- Aft end of a cage that rolls inside an underwater glider and carries a sliding battery.
- Datum: roll axis and the plate's fore face; x starboard, y up, in mm.
- Turns on a flanged bush, 28 outside, pressed in; the bush body is 15 long.
- Four 8 mm guide rods on radius 82, at 45° to the vertical, arrive from forward, each with an M4 screw from aft.
- Ball screw axis at (0, 87), thrust 220 N, peak 440 N. Its two 13 mm bearings, 10 long together, start inside this plate and go on 8 mm into a gearbox behind. Gearbox: 36 wide, from y 55 to 98, M4 screws at (±12.5, 91) and (±7, 63).
- M5 stop posts at (±80, 0); 4 mm sensor rod, held by its M3 end, at (30, 84); 16 mm cable bush at (0, −68).
- Hull bore: radius 114. Dry. Four a year.

Everything here lies in one plane, so a 6 mm plate of 6061-T6 does it. Laser cutting gives the outline and plain holes at four a year, and only the seats, the countersinks and the bush's hole are machined. That hole is cut undersize and bored to 28 H7, since a laser's edge is too tapered and inexact for a press fit.

The radius is 98 mm, level with the top of the gearbox, so its upper screws have metal round them. That leaves 16 mm to the hull.

The rods locate in seats 8.05 mm across and 2 mm deep in the fore face. The seats set the rods' spacing, and the M4 screws only pull them home.

On the aft face a 13 mm seat, 2 mm deep, takes the start of the screw's first bearing. That bearing bridges plate and gearbox and lines them up. The 10 mm hole behind it leaves a shoulder for the outer ring and clears the screw. The gearbox screws are countersunk into the fore face, so their heads stay out of the battery's way.

Four 36 mm windows take out weight between the bush and the rods.

The part in build123d (millimetres):

```python
"""Cage aft plate."""

import math
from build123d import *

PLATE_T = 6
ROLL_BUSH = (25, 28, 16.5, 35, 1.5)
PITCH_STOP_R = 80
CAGE_AFT_R = 98
ROD_R = 82
ROD_ANGLES = range(45, 360, 90)
ROD_SEAT = 2
ROD_SEAT_D = 8.05
WINDOW_R = 48
WINDOW_D = 36
SCREW_Z = 87
SCREW_BEARING = (6, 13, 5, 8.2)
BEARING_PILOT = 2
SCREW_WAY_D = 10
GEARBOX_SCREWS = ((-12.5, 4), (12.5, 4), (-7, -24), (7, -24))
PITCH_POT_AT = (30, 84)
CAGE_LEAD_AT = (0, -68)
CAGE_CABLE_BUSH = (14, 16, 7.5, 19, 1.5)
CLEARANCE = {3: 3.4, 4: 4.5, 5: 5.5}
FLIP = Rot(0, 180, 0)


def polar(radius, angle):
    return radius * math.cos(math.radians(angle)), radius * math.sin(math.radians(angle))


def circle_of(radius, angles, centre=(0, 0)):
    return [(centre[0] + u, centre[1] + v) for u, v in (polar(radius, a) for a in angles)]


def on_face(points, z, flip=False):
    """Places on a face that looks along +Z, or along -Z if flipped."""
    return [Pos(u, v, z) * FLIP if flip else Pos(u, v, z) for u, v in points]


def half_section(corners, start=0):
    """A sketch to revolve. Corners are (radius, station); a third item is a chamfer, a fillet if "round" follows, or "arc" on a point midway along one."""
    points = []
    for before, here, after in zip(corners[-1:] + corners[:-1], corners, corners[1:] + corners[:1]):
        p = Vector(here[0], here[1] - start)
        if len(here) == 2 or here[2] == "arc":
            points.append((p, len(here) == 3))
            continue
        u, v = [(Vector(q[0], q[1] - start) - p).normalized() for q in (before, after)]
        if len(here) == 3:
            points += [(p + u * here[2], False), (p + v * here[2], False)]
        else:
            half = math.radians(u.get_angle(v)) / 2
            reach, rise = here[2] / math.tan(half), here[2] / math.sin(half) - here[2]
            points += [(p + u * reach, False), (p + (u + v).normalized() * rise, True), (p + v * reach, False)]
    with BuildSketch(Plane.XZ) as sketch:
        with BuildLine():
            for (a, a_mid), (b, b_mid), (c, _) in zip(points, points[1:] + points[:1], points[2:] + points[:2]):
                if b_mid:
                    ThreePointArc(a, b, c)
                elif not a_mid:
                    Line(a, b)
        make_face()
    return sketch.sketch


def sink(corners):
    """Cuts a turned shape at the present locations."""
    with BuildPart() as tool:
        revolve(half_section(corners), Axis.Z)
    add(tool.part, mode=Mode.SUBTRACT)


def countersunk_hole(size, depth, above=1):
    """For ISO 10642, whose head is 2.24 x the thread."""
    head, shank = 1.12 * size, CLEARANCE[size] / 2
    sink([(0, above), (head, above), (head, 0), (shank, shank - head), (shank, -depth), (0, -depth)])


with BuildPart() as plate:
    with BuildSketch():
        Circle(CAGE_AFT_R)
        Circle(ROLL_BUSH[1] / 2, mode=Mode.SUBTRACT)
        with Locations(*circle_of(WINDOW_R + 10, (30, 150, 210, 330))):
            Circle(WINDOW_D / 2, mode=Mode.SUBTRACT)
        with Locations(CAGE_LEAD_AT):
            Circle(CAGE_CABLE_BUSH[1] / 2, mode=Mode.SUBTRACT)
        with Locations(PITCH_POT_AT):
            Circle(CLEARANCE[3] / 2, mode=Mode.SUBTRACT)
        with Locations(*circle_of(PITCH_STOP_R, (0, 180))):
            Circle(CLEARANCE[5] / 2, mode=Mode.SUBTRACT)
    extrude(amount=PLATE_T)
    with Locations(*on_face(circle_of(ROD_R, ROD_ANGLES), 0, flip=True)):
        CounterBoreHole(CLEARANCE[4] / 2, ROD_SEAT_D / 2, ROD_SEAT)
    with Locations((0, SCREW_Z, PLATE_T)):
        CounterBoreHole(SCREW_WAY_D / 2, SCREW_BEARING[1] / 2, BEARING_PILOT)
    with Locations(*on_face([(u, SCREW_Z + v) for u, v in GEARBOX_SCREWS], 0, flip=True)):
        countersunk_hole(4, PLATE_T)

result = plate.part
```
